An inert practice dummy, used under water to train divers and pilots, shows a pull ring with a short tail on its front cap. It only has to be recognised on camera and stay put when knocked; it does nothing and never moves. Datum is the centre of the cap's flat face, which has a radius of 35 mm. The ring is centred 9 mm to the right and 14 mm down. A round recess 19 mm across, 8 mm to the left and 9 mm up, must stay visible. Two 2.2 mm thread-forming screws come through the cap from behind, 14.7 mm to either side of the ring's centre, and stand out 5.5 mm. 40 a year.

The face limits the ring. Its centre lies 16.6 mm from the middle, so an outside diameter of 36 mm ends just inside the flat, and it passes the recess by about 1 mm.

The inside is 23 mm, which leaves a band 5.5 mm wide at the base for the screws. The ring is 9 mm high, so the 1.7 mm pilot holes can be 6.5 mm deep and stay blind: no screw shows from the front. Towards the front the band leans outward and its edges are rounded.

The tail is a flat tongue 3 mm thick, joined to the ring and lying on the cap, so it cannot flap or snag. Ring and tail are one sintered PA12 piece, dyed yellow to stand out in murky water. Nylon also survives knocks that would chip a brittle plastic.

CAD program (build123d, mm):

```python
"""Pull ring."""

import math
from build123d import *

PILOT = {2.2: 1.7, 2.9: 2.3, 4.2: 3.3}  # for thread-forming screws
PULL_RING = (9, -14, 36, 23, 9)
PULL_SCREW_R = 14.7


def outline(corners):
    """A face through corners (x, y), (x, y, radius) or (x, y, -chamfer)."""
    return Face(Wire(path(corners, closed=True)))


def path(corners, closed=False):
    """Lines and arcs through the corners."""
    points, ends = [Vector(*c[:2]) for c in corners], []
    for k, (corner, here) in enumerate(zip(corners, points)):
        if len(corner) < 3:
            ends.append((here, None, here))
            continue
        back, on = (points[k - 1] - here).normalized(), (points[(k + 1) % len(points)] - here).normalized()
        half, size = math.radians(back.get_angle(on)) / 2, corner[2]
        run = size / math.tan(half) if size > 0 else -size
        crown = here + (back + on).normalized() * (size / math.sin(half) - size) if size > 0 else None
        ends.append((here + back * run, crown, here + on * run))
    edges = []
    for k, (start, crown, end) in enumerate(ends):
        if crown is not None:
            edges.append(Edge.make_three_point_arc(start, crown, end))
        elif start != end:
            edges.append(Edge.make_line(start, end))
        if closed or k + 1 < len(ends):
            edges.append(Edge.make_line(end, ends[(k + 1) % len(ends)][0]))
    return edges


def facing(point, way):
    """A place whose z points that way."""
    return Location(Plane(point, z_dir=way))


def turned(corners):
    """A body of revolution about z through corners (r, z)."""
    return Solid.revolve(Plane.XZ * outline(corners), 360, Axis.Z)


PULL_BOLTS = [(PULL_RING[0] + side * PULL_SCREW_R, PULL_RING[1]) for side in (1, -1)]

x, y, outer, inner, depth = PULL_RING
with BuildPart() as ring:
    with Locations((x, y)):
        add(turned([(inner / 2, 0), (outer / 2 - 1, 0), (outer / 2, depth, 1.5), (inner / 2 + 2, depth, 1.5)]))
    extrude(outline([(x - 5, y + 14), (x + 5, y + 14), (x + 1, y + 24, 4), (x + 4, y + 33, 3), (x + 1, y + 41, 1), (x - 9, y + 35, 1), (x - 4, y + 25, 4)]), 3, dir=(0, 0, 1))
    with Locations(*[facing((*p, 0), (0, 0, -1)) for p in PULL_BOLTS]):
        Hole(PILOT[2.2] / 2, 6.5)

result = ring.part
```
